This is the outer shell of a 100 W fan heater on a cabinet's vertical panel. Positions count from the middle of its back, on the panel.

- Panel: four 10-32 screws, 82.55 across by 127 up, driven from the front.
- An inner shelf, 98 wide, lies 10.15 to 11.65 up. Air enters below it, under a fan that reaches down to -15, and leaves above it. Shelf screws: M3, each side, 20.25 and 91.75 out, 20.15 up. Two front tongues, 12 x 1.5, at 27 either side.
- Closing plate: M3 screws 9.5 out, at ±45 up each side and centrally above and below.
- Front, about 100 out: M10 thermostat bush 25 right, 30.3 down; 3 mm peg 12 left of it.
- Underneath: terminal neck 16 x 10.6, 20.75 out, with M2.5 screws 26.5 apart.
- M4 earth stud, right side, 36 out, 2.85 down.
- IP20; 67 N shock load; 4,000 a year.

Everything meets this shell, so one folded piece keeps the positions together. It is punched from 1.5 mm aluminium 5052-H32, folded at 1.5 mm inside radius, deburred and anodised. The anodic film insulates, so a 10 mm circle round the earth stud's hole is masked on the inside and stays bare. The front carries two sides and a top and bottom, whose rear ends turn outwards as ears.

The body is 111.1 mm high, which leaves 7.95 mm from its top to each upper screw's centre, enough for a pan head. The ears bring it to 139.7 mm.

Slots 3.2 mm wide keep fingers out. At 6.35 mm pitch they leave 3.15 mm webs. Two rows underneath and one low in each side let air in; two rows on top and one high in the front let it out.

Holes for the M3 screws are 3.8 mm, to take up the scatter of the bends. The terminal's M2.5 threads are cut in collars drawn 1.1 mm inwards, which gives 2.6 mm of thread where the sheet alone gives 1.5. Small reliefs free the front corners for folding.

The model, in CadQuery:

```python
"""Cover. Front, sides, and top and bottom with their ears. Origin: the middle of the open back."""

import math

import cadquery as cq

WIDTH, HEIGHT, DEPTH = 101.6, 111.1, 101.6
OVER_EARS = 139.7
MID = OVER_EARS / 2  # height of the housing's middle
T, BEND_R = 1.5, 1.5  # sheet and inside radius
FOLD = T + BEND_R
FLAP_W = 97.6  # top and bottom, between the sides
RELIEF_W, RELIEF_FRONT, RELIEF_PAST = 1.6, 0.9, 1.3  # corner reliefs, and their reach into front and flap
EAR_R = 6.35
MOUNT_X, MOUNT_Z, MOUNT_HOLE = 82.55, 127, 6.35  # for 10-32 screws
SLOTS, SLOT_PITCH, SLOT_W, SLOT_R = 12, 6.35, 3.2, 0.5
SLOT_L, FRONT_SLOT_L = 25.4, 19.05
FRONT_SLOT_Z, SIDE_SLOT_Z = 36.5, -34.5  # from the middle
FLAP_SLOT_Y = (-47.5, -78.5)
BACK_SCREW_Y, BACK_SCREW_Z = -9.5, 45
COVER_HOLE = 3.8
STUD_D = 4
COVER_STUD_Y, COVER_STUD_Z = -36, 67  # in the right side
FAN_Y = -56
FAN_PITCH = 71.5
SHELF_Z = 80
SHELF_SCREW_Z = 10
TONGUE_X = 27
TONGUE_W = 12
TONGUE_SLOT_L, TONGUE_SLOT_W = TONGUE_W + 1, T + 0.4
KNOB_X, KNOB_Z = 25, -30.3
BUSH_HOLE = 10.2
PEG_X, PEG_HOLE = -12, 3.2  # keeps the thermostat from turning
BLOCK_Y = -20.75
BLOCK_SCREWS = 26.5
NECK_W = 16
NECK_DEEP = 10.6
NECK_PLAY = 0.4
BLOCK_THREAD, COLLAR_H = 2.5, 1.1  # tapped in collars drawn from the cover


def flange(root, toward, up, length, height, t=T, r=BEND_R):
    """A square bend with its leg. It starts at root, on the sheet's outer face."""
    plane = cq.Plane(origin=root, xDir=toward, normal=cq.Vector(*toward).cross(cq.Vector(*up)))
    outer = r + t
    c = math.sqrt(0.5)
    return (
        cq.Workplane(plane)
        .moveTo(0, 0)
        .threePointArc((outer * c, outer - outer * c), (outer, outer))
        .lineTo(outer, height)
        .lineTo(r, height)
        .lineTo(r, outer)
        .threePointArc((r * c, outer - r * c), (0, t))
        .close()
        .extrude(length / 2, both=True)
    )


def slot_row(length):
    """A row of ventilation slots with rounded corners."""
    return (
        cq.Sketch()
        .rarray(SLOT_PITCH, 1, SLOTS, 1)
        .rect(SLOT_W, length)
        .reset()
        .vertices()
        .fillet(SLOT_R)
        .reset()
    )


neck = WIDTH - 2 * (FOLD + RELIEF_W)
flap_from = -DEPTH + FOLD + RELIEF_PAST

# front
tongue_z = SHELF_Z + T / 2 - MID
cover = (
    cq.Workplane("XZ", origin=(0, -DEPTH, 0))
    .rect(WIDTH - 2 * FOLD, HEIGHT - 2 * FOLD)
    .moveTo(KNOB_X, KNOB_Z)
    .circle(BUSH_HOLE / 2)
    .moveTo(KNOB_X + PEG_X, KNOB_Z)
    .circle(PEG_HOLE / 2)
    .pushPoints([(-TONGUE_X, tongue_z), (TONGUE_X, tongue_z)])
    .rect(TONGUE_SLOT_L, TONGUE_SLOT_W)
    .extrude(-T)
)
cover = cover.cut(
    cq.Workplane("XZ", origin=(0, -DEPTH, 0))
    .rarray(neck + RELIEF_W, HEIGHT - 2 * FOLD, 2, 2)
    .slot2D(2 * RELIEF_FRONT, RELIEF_W, 90)
    .extrude(-T)
)
cover = cover.cut(
    cq.Workplane("XZ", origin=(0, -DEPTH, FRONT_SLOT_Z))
    .placeSketch(slot_row(FRONT_SLOT_L))
    .extrude(-T)
)

# sides, flaps and ears
for s in (-1, 1):
    cover = (
        cover.union(flange((s * (WIDTH / 2 - FOLD), -DEPTH, 0), (s, 0, 0), (0, 1, 0), HEIGHT, DEPTH))
        .union(flange((0, -DEPTH, s * (HEIGHT / 2 - FOLD)), (0, 0, s), (0, 1, 0), neck, FOLD + RELIEF_PAST))
        .union(
            cq.Workplane("XY")
            .box(FLAP_W, -FOLD - flap_from, T)
            .translate((0, (flap_from - FOLD) / 2, s * (HEIGHT - T) / 2))
        )
        .union(flange((0, -FOLD, s * (HEIGHT / 2 - T)), (0, 1, 0), (0, 0, s), FLAP_W, MID - HEIGHT / 2 + T))
    )
cover = cover.edges("|Y").edges(">Z or <Z").fillet(EAR_R)
cover = cover.cut(
    cq.Workplane("XZ").rarray(MOUNT_X, MOUNT_Z, 2, 2).circle(MOUNT_HOLE / 2).extrude(T)
)

# top and bottom alike
for y in FLAP_SLOT_Y:
    cover = cover.cut(
        cq.Workplane("XY", origin=(0, y, 0)).placeSketch(slot_row(SLOT_L)).extrude(MID, both=True)
    )
cover = cover.cut(
    cq.Workplane("XY").moveTo(0, BACK_SCREW_Y).circle(COVER_HOLE / 2).extrude(MID, both=True)
)

# both sides alike
shelf_screw_z = SHELF_Z + SHELF_SCREW_Z - MID
cover = cover.cut(
    cq.Workplane("YZ", origin=(0, FAN_Y, SIDE_SLOT_Z))
    .placeSketch(slot_row(SLOT_L))
    .extrude(WIDTH, both=True)
)
cover = cover.cut(
    cq.Workplane("YZ")
    .pushPoints(
        [
            (BACK_SCREW_Y, -BACK_SCREW_Z),
            (BACK_SCREW_Y, BACK_SCREW_Z),
            (FAN_Y - FAN_PITCH / 2, shelf_screw_z),
            (FAN_Y + FAN_PITCH / 2, shelf_screw_z),
        ]
    )
    .circle(COVER_HOLE / 2)
    .extrude(WIDTH, both=True)
)
cover = cover.cut(
    cq.Workplane("YZ").moveTo(COVER_STUD_Y, COVER_STUD_Z - MID).circle(STUD_D / 2).extrude(WIDTH)
)

# terminal block's neck and screws
block = cq.Workplane("XY", origin=(0, BLOCK_Y, -HEIGHT / 2))
screws = [(-BLOCK_SCREWS / 2, 0), (BLOCK_SCREWS / 2, 0)]
cover = (
    cover.cut(block.rect(NECK_W + NECK_PLAY, NECK_DEEP + NECK_PLAY).extrude(T))
    .union(
        cq.Workplane("XY", origin=(0, BLOCK_Y, -HEIGHT / 2))
        .pushPoints(screws)
        .circle((BLOCK_THREAD + T) / 2)
        .extrude(T + COLLAR_H)
    )
    .cut(
        cq.Workplane("XY", origin=(0, BLOCK_Y, -HEIGHT / 2))
        .pushPoints(screws)
        .circle(BLOCK_THREAD / 2)
        .extrude(T + COLLAR_H)
    )
)

result = cover
```
